Behind a small acrylic flap in the rear wall of an outdoor control box sits the mains breaker, so the flap has to shut out rain. The wall's opening is 146 mm wide and 116 mm high, with 3 mm corner radii. The flap is 164 mm wide, centred on it, and its upper edge lies 9 mm above the opening. Hinges and a single hand-turned latch hold the shut flap 3 mm off the wall. Design the seal that fills this gap; it stays on the wall when the flap opens. Yearly need: 120.

One latch turned by hand gives little force, so the seal has to be soft: closed-cell foam, which takes up no water. It is 4 mm thick, and the 3 mm gap squeezes it by a quarter.

The ring's inside matches the opening, 146 x 116 mm with 3 mm corners, so nothing hangs into it. The band is 9 mm wide all round. That makes it 164 x 134 mm outside and brings it flush with the flap's sides and upper edge, the widest band that the flap still covers.

It is cut by laser in one piece from sheet, which leaves no joint for water to find and needs no cutting die for 120 a year. It is glued to the wall.

The model, in build123d:

```python
"""Window gasket."""

from build123d import *

CUT = Mode.SUBTRACT
CLEAR = {3: 3.4, 4: 4.5, 5: 5.5, 6: 6.6, 8: 9, 10: 11, 12: 13.5, 16: 17.5}
WINDOW = (164, 146)
OPENING = (146, 116)
WINDOW_FOAM = 4


def circles(d, points, mode=CUT):
    with Locations(*points):
        Circle(d / 2, mode=mode)


outside = [size + WINDOW[0] - OPENING[0] for size in OPENING]
inside = OPENING
thickness = WINDOW_FOAM
screws = ()
radii = (2, 3)

with BuildPart() as part:
    with BuildSketch():
        RectangleRounded(*outside, radii[0])
        RectangleRounded(*inside, radii[1], mode=CUT)
        if screws:
            circles(CLEAR[4], screws)
    extrude(amount=thickness)

result = part.part
```
